In a small air cylinder this part is clamped between the end of a piston's 6.8 mm spigot, chamfered to a 6.2 mm seat, and the shoulder of a 5.97 mm rod, whose M4 stud passes through it. On the piston side it keeps a ring magnet, 11 mm outside and 7 mm inside, on the spigot, and the magnet's field must still reach a switch outside the cylinder; on the rod side it backs a rubber ring, 10 mm across, that stops the slide with up to 300 N. The bore around it is 12 mm, and 6,000 are made a year.

A plain washer does both jobs. It is 11 mm across, so it covers the whole face of the magnet and the 10 mm rubber ring, and still clears the bore by 0.5 mm. The 4.1 mm hole fits closely round the stud and keeps it central.

The thickness comes from the end stop. The rubber's 300 N acts about 1 mm outside the edge of the spigot's seat. With 2.5 mm of thickness, the section there has 19.5 × 2.5² / 6 = 20 mm³, and the stress is about 15 MPa.

A steel washer on one pole of the magnet would make its field lopsided and shift the point where the switch trips, so I use 6061 aluminium, turned from bar and anodised. Both rims are chamfered by 0.3 mm, and the two faces are alike, so it can't be fitted the wrong way round.

The part in build123d (millimetres):

```python
"""Magnet holder."""

from build123d import *

MOUTH = 0.3  # chamfer on both outer rims
MAGNET_D = 11
HOLDER_T = 2.5
HOLDER_BORE = 4.1


def outline(points, plane=Plane.XY):
    with BuildSketch(plane) as sketch:
        with BuildLine():
            Polyline(*points, close=True)
        make_face()
    return sketch.sketch


def turned(points):
    """Revolves (radius, z) points about z."""
    revolve(outline(points, Plane.XZ), Axis.Z)


def washer(d, hole, t, edge=MOUTH):
    turned([(hole / 2, 0), (d / 2 - edge, 0), (d / 2, edge), (d / 2, t - edge), (d / 2 - edge, t), (hole / 2, t)])


with BuildPart() as holder:
    washer(MAGNET_D, HOLDER_BORE, HOLDER_T)

result = holder.part
```
